This part carries the ankle hold of a weight bench and must lift off its post without tools once a pin is drawn. The post is a 40 x 40 mm steel tube leaning 19 degrees forward; measured up the post from the axis of a fixed 25 mm peg that sticks out 7 mm on both sides, an 8 mm locking pin with a 50 mm grip passes through at 76 mm, and the post ends at 95 mm. On the front, centred 63 mm up, a 50 mm deep and 30 mm wide arm leaves at 10 degrees above horizontal, and 500 N of upward pull on it loads the pin with 2,000 N and pushes the peg forward with 1,750 N; weld beads cover the peg's lower third, and 20,000 are made a year.

Lifting off along the post calls for jaws that are open below, with the pin above them to stop both lift and tilt. A channel round the post's front and sides gives two jaws and a face for the arm in one piece. It is stamped and folded from 4 mm S355MC, a grade meant for folding.

Inside it is 41 mm wide, 0.5 mm clear of the post on each side; outside it is 49 mm, within the pin's grip. The jaws are 26 mm wide for the 25 mm peg and end 4 mm below its axis, above the weld beads.

The peg is pushed by the jaws' rear prongs, 8 mm wide at the tip and thicker toward the root. Each takes 875 N: 875 x 8 / 73 = 96 MPa.

The arm's slanting end covers the front from 34 to 92 mm up, so the fork runs to 93 mm. The pin's holes are 8.5 mm.

CAD program (FreeCAD, mm):

```python
"""Fork. Its jaws sit on the peg; x runs up the post and the web lies toward -z."""

import math

import FreeCAD as App
import Part
from FreeCAD import Vector

POST = (40, 40, 6)
PLATE, BEND_R = 4, 4
GAP = 0.5
PEG_D = 25
LOCK_AT = 76
LOCK_HOLE = 8.5
FORK_TOP = 93
FORK_JAW = 4
FORK_IN, JAW_R = POST[0] / 2 + GAP, PEG_D / 2 + GAP
FORK_SIDE = [(JAW_R, -FORK_JAW, 1.5), (JAW_R, JAW_R, PEG_D / 2), (-JAW_R, JAW_R, PEG_D / 2),
             (-JAW_R, -FORK_JAW, 1.5), (-21, -FORK_JAW, 3), (-21, 52, 30), (-12, FORK_TOP, 6)]


def outline(corners):
    """A face through corners (x, z, radius)."""
    points = [Vector(x, 0, z) for x, z, r in corners]
    bends = []
    for i, (x, z, r) in enumerate(corners):
        p = points[i]
        a = (points[i - 1] - p).normalize()
        b = (points[(i + 1) % len(points)] - p).normalize()
        half = a.getAngle(b) / 2
        length = r / math.tan(half)
        middle = p + (a + b).normalize() * (r / math.sin(half) - r)
        bends.append((p + a * length, middle, p + b * length))
    edges = []
    for i, (start, middle, end) in enumerate(bends):
        edges.append(Part.LineSegment(bends[i - 1][2], start).toShape())
        if corners[i][2]:
            edges.append(Part.Arc(start, middle, end).toShape())
    return Part.Face(Part.Wire(edges))


def bar(half, r):
    """A bar along x, 2 * half wide, its underside at -half with edges rounded by r."""
    box = Part.makeBox(FORK_JAW + FORK_TOP, 2 * half, POST[0] + half, Vector(-FORK_JAW, -half, -half))
    edges = [e for e in box.Edges
             if e.CenterOfMass.z < -half + 0.01 and abs(e.CenterOfMass.y) > half - 0.01]
    return box.makeFillet(r, edges)


# A folded U, open toward +z
channel = bar(FORK_IN + PLATE, BEND_R + PLATE).cut(bar(FORK_IN, BEND_R))

side = (
    outline([(-FORK_JAW, -POST[0], 0), *[(s, -t, r) for t, s, r in FORK_SIDE], (FORK_TOP, -POST[0], 0)])
    .translated(Vector(0, -POST[1], 0))
    .extrude(Vector(0, 2 * POST[1], 0))
)

lock_hole = Part.makeCylinder(LOCK_HOLE / 2, 200, Vector(LOCK_AT, -100, 0), Vector(0, 1, 0))

result = channel.common(side).cut(lock_hole).removeSplitter()
Part.show(result)
```
